Two of these carry the tool plate of an actuator through a 100 mm stroke, with 2 mm spare at each end, and share 15 N across the plate, under which it may sag 0.25 mm including play. From the rear face of the 8 mm thick plate, each sits in a 10 mm seat 1 mm deep, where an M5 screw enters it by 8.7 mm; with the plate retracted, two bronze bushes of 10.00 mm bore lie 14.6 to 28.6 mm and 44.4 to 58.4 mm behind that face. Space behind is free to 220 mm, speed reaches 500 mm/s in dry air, and the yearly need is 10,000.

Stiffness decides here, not strength. At full stroke each rod carries 7.5 N about 119 mm ahead of the front bush: 893 N mm on a section modulus of 97 mm³ gives only 9 MPa. Plain C45 bar is therefore enough. Bending gives about 0.06 mm and play 0.13 mm, together 0.19 mm.

The bar is faced and tapped on the lathe, ground to 9.94 mm and hard-chromed to 9.96 mm. That leaves 0.04 mm in the bushes and gives a hard face for bronze to run on.

The M5 thread is 10 mm deep, more than the screw's 8.7 mm. Chamfers of 0.4 mm at both ends spare the bushes when the rod is pushed in. It is 198 mm long; at the end of the overrun, more than 36 mm still stand behind the rear bush.

The model, in build123d:

```python
"""Guide rod. Its tapped front end is at z = 0, 1 mm ahead of the plate's rear face, and +z points to the rear."""

import math
from build123d import *

RUNNING = 0.06  # a third of it is taken up by the chrome
PITCH = {2: 0.4, 2.5: 0.45, 3: 0.5, 4: 0.7, 5: 0.8}
GUIDE_D, GUIDE_L, GUIDE_EDGE, ROD_TAP = 10, 198, 0.4, (5, 10)


def slope(degrees):
    return math.tan(math.radians(degrees))


def steps(*stages, start=0):
    """Half section of a stepped round: (diameter, length) after one another along z."""
    points, z = [(0, start)], start
    for d, length in stages:
        points += [(d / 2, z), (d / 2, z + length)]
        z += length
    with BuildSketch(Plane.XZ) as section:
        Polygon(*points, (0, z), align=None)
    return section.sketch


def drill_depth(d, depth):
    return depth + 2 * PITCH[d]


def tapped_hole(d, depth):
    """A blind thread with its tap drill, going down from z = 0."""
    core, deep = (d - PITCH[d]) / 2, drill_depth(d, depth)
    with BuildPart() as hole:
        with BuildSketch(Plane.XZ):
            Polygon((0, 0), (0, -deep - core * slope(20)), (core, -deep), (core, -depth), (d / 2, -depth), (d / 2, 0), align=None)
        revolve(axis=Axis.Z)
    return hole.part


FRONT = Plane((0, 0, 0), x_dir=(-1, 0, 0), z_dir=(0, 0, -1))

with BuildPart() as rod:
    revolve(steps((GUIDE_D - RUNNING, GUIDE_L)), Axis.Z)
    chamfer(rod.edges().filter_by(GeomType.CIRCLE), GUIDE_EDGE)
    with Locations(FRONT):
        add(tapped_hole(*ROD_TAP), mode=Mode.SUBTRACT)

result = rod.part
```
